Over each of a small quadcopter's four ducts goes a guard that keeps curtains and a lightly laid palm off the propeller, lets air in freely and comes off by hand without tools. Measured from the duct's top face and axis, the bore is 33.1 mm in radius, and the 61 mm propeller reaches 3 mm up. Four staples on the bore, at 72, 150, 210 and 288°, have their inner face at radius 32 and their underside 3.4 mm down, with a slot 2.9 wide behind each from radius 32.8 to 34.1, its floor 5.1 mm down; the fuselage lies toward 0°, where the duct's edge must stay free for 25° either side. At four a craft, 800,000 are made a year.

Air decides the form: nine thin spokes, mostly 1.15 mm wide and 1.55 deep, rise in a dome to an open hub ring, with a second ring 45 mm across halfway. Being deeper than wide, they resist a palm without covering much of the intake. The hub ring's underside is 8 mm over the duct, 5 mm clear of the propeller.

The rim stops 28° either side of the fuselage, and the two spokes there splay out to its ends. Under each spoke a short spur bears on the bore, so that a pressed dome can't spread.

Four hooks catch under the staples with 0.2 mm of play. Each is 0.65 thick and bends 0.5 over 3.6 mm to get past, a strain of 1.5 × 0.65 × 0.5 / 3.6² = 3.8 %. Nylon takes that now and then; ABS is likely to crack in time. A fingernail frees them. The piece is injection moulded, parted along the dome.

The model, in CadQuery:

```python
"""Cage. z = 0 is the duct's top; the rim is open toward +x."""

import math
import cadquery as cq

SHUT_OFF = 3  # the lean of edges along which a mould's halves shut on each other
SIDES = (-1, 1)
DUCT_R = 35
BORE_R = 33
SPOKES, SPOKE, RING, SPLAYED_D, NODE_D = 9, (1.15, 1.55), (1.3, 1.65), 1.5, 2.0  # bars: wide, deep
SPOKE_ANGLES = [(k + 0.5) * 360 / SPOKES for k in range(SPOKES)]
HUB_RING_R, MID_RING_R, RIM_R, RIM_W = 6.7, 22.5, 33.75, 1.4
DOME = [(6.7, 8.8), (18, 7.8), (28.5, 6.0), (33.25, 0.7)]  # radius and height over the duct
SPLAY = 30  # the angle at which the two splayed spokes end; the rim runs 1.8 degrees past them toward the fuselage
FOOT_W, FOOT_H, SPUR_W, SPUR_L = 3, 2.8, 1, 1.4
HOOK_ANGLES, HOOK_W, HOOK_T, HOOK_BARB, HOOK_PLAY, HOOK_NOSE = (72, 150, 210, 288), 2.6, 0.65, 0.55, 0.2, 1.3
STAPLE_R = 32
SLOT_R = 32.8
STAPLE_H = 3.4


def tan(degrees):
    return math.tan(math.radians(degrees))


def polar(r, degrees):
    return r * math.cos(math.radians(degrees)), r * math.sin(math.radians(degrees))


def both_sides(half):
    """A closed outline from its half at +x."""
    return [*half, *((-x, y) for x, y in reversed(half))]


def around(body, angles):
    """Copies of a body, turned about the z axis."""
    return cq.Workplane().newObject([body.val().rotate((0, 0, 0), (0, 0, 1), a) for a in angles])


def dome_line():
    """The centre line of a spoke, in the xz plane."""
    a, b, c, d = DOME
    return cq.Workplane("XZ").moveTo(*a).threePointArc(b, c).tangentArcPoint(d, relative=False).wire().val()


def dome_height(r):
    line, lo, hi = dome_line(), 0.0, 1.0
    for _ in range(30):
        at = (lo + hi) / 2
        lo, hi = (at, hi) if line.positionAt(at).x < r else (lo, at)
    return line.positionAt(lo).z


def bar(path, wide, deep):
    start, along = path.positionAt(0), path.tangentAt(0)
    section = cq.Workplane(cq.Plane(start, along.cross(cq.Vector(0, 0, 1)), along))
    section = section.circle(wide / 2) if wide == deep else section.ellipse(wide / 2, deep / 2)
    return section.sweep(path, transition="transformed")


def spoke_foot():
    """The flare of a spoke into the rim, along +x."""
    line = dome_line()
    top = min((line.positionAt(k / 200) for k in range(200)), key=lambda at: abs(at.z - FOOT_H))
    sections = [
        cq.Wire.makeEllipse(deep / 2, wide / 2, cq.Vector(r, 0, z), cq.Vector(0, 0, 1), cq.Vector(1, 0, 0))
        for r, z, deep, wide in (
            (RIM_R - 0.25, 0.5, 1.7, FOOT_W),
            (DOME[-1][0] - 0.1, 1.4, 1.55, 0.6 * FOOT_W),
            (top.x, top.z, 1.2, 0.8 * SPOKE[0]),
        )
    ]
    return cq.Workplane(obj=cq.Solid.makeLoft(sections))


def spur():
    """Under a spoke."""
    face = BORE_R + 0.03
    side = [(STAPLE_R, FOOT_H), (STAPLE_R + 0.1, -SPUR_L), (face - 0.3, -SPUR_L), (face, 0.6 - SPUR_L), (face + 0.02, 0.6)]
    return cq.Workplane("XZ").polyline(side).close().extrude(SPUR_W / 2, both=True)


def hook_taper():
    """What lies between a hook's flanks, which close in toward its tip.."""
    flank = [(HOOK_W / 2 + z * tan(SHUT_OFF), z) for z in (-6, 10)]
    start = STAPLE_R - 2
    return cq.Workplane("YZ", origin=(start, 0, 0)).polyline(both_sides(flank)).close().extrude(DUCT_R - start)


angles, line, mid = SPOKE_ANGLES, dome_line(), dome_height(MID_RING_R)
short = cq.Edge.makeThreePointArc(*(cq.Vector(r, 0, dome_height(r)) for r in (HUB_RING_R, 15, MID_RING_R)))
swing = [(MID_RING_R, angles[0]), (24, SPLAY - 4.7), (26.5, SPLAY - 1.2), (29.3, SPLAY), (31.4, SPLAY), (32.7, SPLAY), (DOME[-1][0], SPLAY)]

p = (
    cq.Workplane("XZ")
    .moveTo(RIM_R - RIM_W / 2, 0.6)
    .threePointArc((RIM_R, 0.6 + RIM_W / 2), (RIM_R + RIM_W / 2, 0.6))
    .lineTo(RIM_R + RIM_W / 2, 0)
    .lineTo(RIM_R - RIM_W / 2, 0)
    .close()
    .revolve(360 - 2 * (SPLAY - 1.8), (0, 0, 0), (0, 1, 0))
    .rotate((0, 0, 0), (0, 0, 1), SPLAY - 1.8)
)
for r in (HUB_RING_R, MID_RING_R):
    p = p.union(
        cq.Workplane("XZ")
        .moveTo(r, dome_height(r))
        .ellipse(RING[0] / 2, RING[1] / 2)
        .revolve(360, (0, 0, 0), (0, 1, 0))
    )
p = p.union(
    cq.Workplane(origin=(0, 0, mid))
    .pushPoints([polar(MID_RING_R, s * angles[0]) for s in SIDES])
    .sphere(NODE_D / 2)
)
p = p.union(around(bar(line, *SPOKE), angles[1:-1]))

# The two spokes beside the fuselage splay out to the rim's ends
for s in SIDES:
    p = p.union(around(bar(short, *SPOKE), [s * angles[0]]))
    splayed = cq.Edge.makeSpline([cq.Vector(*polar(r, s * a), dome_height(r)) for r, a in swing])
    p = p.union(bar(splayed, SPLAYED_D, SPLAYED_D))
p = p.union(around(spoke_foot(), angles[1:-1]))
p = p.union(around(spur(), (*angles[1:-1], SPLAY, -SPLAY)))

# Hooks with a lead-in and a relieved heel; a fingernail pushes them back from inside the duct
face, catch = SLOT_R + 0.05, -STAPLE_H - HOOK_PLAY
hook = [(face + HOOK_T, 0.5), (face + HOOK_T, catch + 0.2), (face + HOOK_T - 0.35, catch - HOOK_NOSE), (face, catch - HOOK_NOSE), (face - HOOK_BARB, catch - 0.25), (face - HOOK_BARB, catch), (face, catch), (face, 0.5)]
p = p.union(around(cq.Workplane("XZ").polyline(hook).close().extrude(HOOK_W, both=True).intersect(hook_taper()), HOOK_ANGLES))

result = p
```
